The rear plate closes a solenoid's shell and passes flux to its sliding armature. Datum: the shell's rear face; "ahead" is forward.

- Shell: 58.5 mm bore, 69.85 outside; four M2.5 threads on a 62.8 circle, at 45°; 2 mm dowel at 0°, standing out 2.5.
- Armature: 31 mm, from 22.5 ahead to 26 behind at rest; slides 20.3 forward; 0.84 mWb. Side pull must stay low.
- Coil: bore 40.25 at its narrowest, ends 2 ahead; lug 8.8 wide, at radius 20.4 to 32.8, at 90°, reaching 2.7 behind.
- Bearing carrier: 35.97 x 1.8 pilot, 49.1 rim seated 5.5 behind, four M2.5 screws on a 41.4 circle; 1 kN rearward.
- Cover: 53.92 x 4.8 spigot, shoulder 10.5 behind, V-groove 8.35 behind.
- Two 1.6 mm leads leave rearward at radius 32, 4 apart, through a rubber grommet pressed into the plate: 10.7 x 6.7 when free, 7.8 long.
- Lead clip: M2 screw, radius 32.4, at 113°.
- 1,200 a year.

Pole and plate are one piece of low-carbon steel, turned from annealed bar, so no joint interrupts the flux. The pole's bore, the carrier's register and the shell spigot are cut in one chucking, which keeps the armature central.

The bore is 31.9 mm, a gap of 0.45, and 19 long. Its 1,880 mm² carry 0.84 mWb at 0.45 T; half the length would double both that and the side pull. The pole's 40 mm outside clears the coil's bore.

Spigot and register have 0.03 mm of play on diameter. Four M2.5 screws pass through to the shell, with sunk heads. Under 1 kN they see 74 MPa.

A 9.2 mm wide channel in the front takes the coil's lug and keys it. From the rear, a 10 x 6 mm slot meets the channel and lets the leads out. It stops 2.7 mm behind the seam, so of the two only the channel cuts into the sealed face, and 1.9 mm of that face remains outside it.

Three radial M2 set screws reach the cover's groove.

The model, in CadQuery:

```python
"""Rear plate. The rear pole, and the plate that closes the shell.

The origin is on the axis in the pole's front face, 15.5 ahead of the shell's rear face; +Z is forward.
A name that ends in _AT is a depth behind the actuator's mounting face, which is 59.5 ahead of the shell's rear face.
"""

from math import radians, tan
import cadquery as cq

BREAK, LEAD_IN = 0.3, 0.5           # chamfers on free edges, and where pieces go together
DRILL_POINT = 118
BODY_D = 69.85
SEAM_AT = 59.5
BODY_AT = 70
SHELL_BORE = 58.5
ARMATURE_D = 31
REAR_GAP = 0.45
REAR_BORE = ARMATURE_D + 2 * REAR_GAP
POLE_D = 40
REAR_POLE_AT = 44                   # a long rear pole keeps the flux in its gap thin: 0.05 off centre pulls under 50 N sideways
PLATE_AT, RECESS_D, RECESS_AT = 57.5, 54, 65
REGISTER_D, REGISTER_L = 36, 2                              # centres the carrier on the rear pole's bore
PLATE_SPIGOT_D = SHELL_BORE - 0.03
SCREW_CIRCLE, CARRIER_CIRCLE, SCREW_ANGLE, SCREWS = 62.8, 41.4, 45, 4   # plate to shell, carrier to plate
SCREW_D = 2.5
SCREW_HOLE, SCREW_SINK_D, SCREW_SINK = 2.9, 5, 4.5
SCREW_TAP_DRILL, SCREW_TAPPED, SCREW_DRILLED = 2.05, 4.8, 5.8
DOWEL_HOLE = 2.1
DOWEL_HOLE_L = 3.5
SET_D = 2
SET_AT = 67.7
SET_ANGLE = -55
SETS = 3
SLOT_R, SLOT_L, SLOT_W = 31, 10, 6                          # lead exit; it stops short of the sealed seam
CHANNEL_R, CHANNEL_L, CHANNEL_W, CHANNEL_AT, CHANNEL_CORNER = 20.2, 12.8, 9.2, 62.4, 2.5    # takes the coil's lug
LUG_PLAY = 0.2
GROMMET_L = BODY_AT - CHANNEL_AT + LUG_PLAY
CLIP_ANGLE = 113
CLIP_SCREW_R = 32.4
CLIP_SCREW_D = 2
CLIP_TAP_DRILL, CLIP_TAPPED, CLIP_DRILLED = 1.6, 4, 5.2


def turned(*corners):
    """A round piece, from (diameter, depth) corners."""
    points = [(d / 2, -depth) for d, depth in corners]
    return cq.Workplane("XZ").polyline(points).close().revolve(360, (0, 0, 0), (0, 1, 0))


def drilled(d, length):
    """The room of a blind hole, with the drill's point."""
    point = d / 2 / tan(radians(DRILL_POINT / 2))
    return turned((0, 0), (d, 0), (d, length), (0, length + point))


def tapped(d, length, drill, drill_length):
    """The room of a tapped blind hole."""
    return drilled(drill, drill_length).union(cq.Workplane("XY").circle(d / 2).extrude(-length))


def rims(part, *corners):
    """The circular edges at (diameter, depth) corners."""
    return part.edges("%CIRCLE").filter(
        lambda e: any(abs(2 * e.radius() - d) < 1e-3 and abs(e.Center().z + depth) < 1e-3 for d, depth in corners))


face, seam, floor, length = (depth - REAR_POLE_AT for depth in (PLATE_AT, SEAM_AT, RECESS_AT, BODY_AT))

plate = turned((REAR_BORE, 0), (POLE_D, 0), (POLE_D, face), (PLATE_SPIGOT_D, face), (PLATE_SPIGOT_D, seam), (BODY_D, seam),
               (BODY_D, length), (RECESS_D, length), (RECESS_D, floor), (REGISTER_D, floor), (REGISTER_D, floor - REGISTER_L),
               (REAR_BORE, floor - REGISTER_L))
plate = rims(plate, (POLE_D, 0), (RECESS_D, length), (REAR_BORE, floor - REGISTER_L)).chamfer(LEAD_IN)
plate = rims(plate, (PLATE_SPIGOT_D, face), (BODY_D, length), (REAR_BORE, 0), (REGISTER_D, floor)).chamfer(BREAK)

carrier_hole = tapped(SCREW_D, SCREW_TAPPED, SCREW_TAP_DRILL, SCREW_DRILLED).val()
clip_hole = tapped(CLIP_SCREW_D, CLIP_TAPPED, CLIP_TAP_DRILL, CLIP_DRILLED).val()
plate = (
    plate
    .faces("<Z").workplane(origin=(0, 0, 0))
    .polarArray(SCREW_CIRCLE / 2, SCREW_ANGLE, 360, SCREWS)
    .cboreHole(SCREW_HOLE, SCREW_SINK_D, SCREW_SINK)
    .faces("<Z").workplane(offset=floor - length, origin=(0, 0, 0))
    .polarArray(CARRIER_CIRCLE / 2, SCREW_ANGLE, 360, SCREWS)
    .cutEach(lambda loc: carrier_hole.moved(loc), True)
    .faces("<Z").workplane(origin=(0, 0, 0))
    .polarArray(CLIP_SCREW_R, -CLIP_ANGLE, 360, 1)          # seen from the rear
    .cutEach(lambda loc: clip_hole.moved(loc), True)
)

plate = plate.cut(drilled(DOWEL_HOLE, DOWEL_HOLE_L).translate((SCREW_CIRCLE / 2, 0, -seam)))

set_hole = (
    cq.Workplane("YZ", origin=(BODY_D / 2, 0, REAR_POLE_AT - SET_AT))
    .circle(SET_D / 2)
    .extrude(-((BODY_D - RECESS_D) / 2 + 1))
)
for k in range(SETS):
    plate = plate.cut(set_hole.rotate((0, 0, 0), (0, 0, 1), SET_ANGLE + k * 360 / SETS))

slot = cq.Workplane("XY", origin=(0, SLOT_R, -length)).slot2D(SLOT_L, SLOT_W).extrude(GROMMET_L)
channel = (
    cq.Workplane("XY", origin=(0, CHANNEL_R + CHANNEL_L / 2, -face))
    .rect(CHANNEL_W, CHANNEL_L)
    .extrude(PLATE_AT - CHANNEL_AT)
    .edges("|Z").fillet(CHANNEL_CORNER)
)
plate = plate.cut(slot).cut(channel)

result = plate
```
